- Holds a 3.3 kg safety laser scanner upright on the floor plate of a driverless vehicle, one at each end.
- Datum: centre of the scanner's back face at floor level; y positive behind the scanner.
- Scanner: 155 mm wide, 140 deep, 170 high. M6 threads in its back at x ±55, 25 and 140 mm above its underside.
- Its underside must stand 20 mm above the floor at the front of the vehicle and 9 mm at the rear, to suit two window heights.
- Floor threads: M8 at x ±93, y −24.
- Knocks from door sills; the beam must stay level.
- 100 a year. One part number for both ends is wanted.

Two heights and one part number call for slots. The bracket is an angle of 4 mm S235, laser cut, folded once and powder coated. Folding needs no tool of its own.

The upright is 212 mm wide and 174 mm high. Its four slots are 20 × 6.6 mm, centred 39.5 and 154.5 mm above the floor. An M6 screw can move 7 mm either way in them; the two heights need 5.5 mm, so 1.5 mm is left for trimming the height. The slots hardly level the beam: their 0.6 mm of side play lets the scanner roll 0.3° either way, and they cannot correct its tilt forward or back. A fold 1° out of square would shift the beam 52 mm at 3 m. That tilt must be taken out at fitting, with washers between scanner and upright at the upper or the lower pair of screws: 2 mm for each degree, as the pairs stand 115 mm apart.

The foot folds forward under the scanner, where the lower setting still leaves 5 mm above the sheet. The foot's holes are 9 mm for M8. At x ±93 the screw heads lie outside the 155 mm scanner, so they can be reached from above with it in place. The upright's upper corners are cut back to x ±72.

CAD program (CadQuery, mm):

```python
"""Scanner bracket. Slotted for the height of either scan plane."""

import cadquery as cq

SIDES = (-1, 1)
GROUND_GAP = 27
FLOOR_T = 10
FLOOR_TOP = GROUND_GAP + FLOOR_T
FRONT_SLOT_Z, REAR_SLOT_Z = 112, 101
SCAN_HEIGHT = 55
SCANNER_BOLTS = [(s * 55, z) for s in SIDES for z in (25, 140)]
SCANNER_BRACKET_T, SCANNER_FOOT_BOLTS = 4, [(s * 93, -24) for s in SIDES]

t, lift = SCANNER_BRACKET_T, (FRONT_SLOT_Z + REAR_SLOT_Z) / 2 - SCAN_HEIGHT - FLOOR_TOP

bracket = (
    cq.Workplane("YZ")
    .moveTo(-42, 0)
    .lineTo(-t, 0)
    .tangentArcPoint((t, 2 * t), relative=False)
    .lineTo(t, 174)
    .lineTo(0, 174)
    .lineTo(0, 2 * t)
    .tangentArcPoint((-t, t), relative=False)
    .lineTo(-42, t)
    .close()
    .extrude(106, both=True)
    .edges("|Z and <Y")
    .fillet(6)
)
for s in SIDES:
    bracket = bracket.cut(
        cq.Workplane("XZ").polyline([(s * 106, 40), (s * 106, 174), (s * 72, 174)]).close().extrude(-t)
    )
bracket = bracket.cut(cq.Workplane("XY").pushPoints(SCANNER_FOOT_BOLTS).circle(9 / 2).extrude(t))
bracket = bracket.cut(
    cq.Workplane("XZ")
    .pushPoints([(x, z + lift) for x, z in SCANNER_BOLTS])
    .slot2D(FRONT_SLOT_Z - REAR_SLOT_Z + 9, 6.6, 90)
    .extrude(-t)
)

result = bracket
```
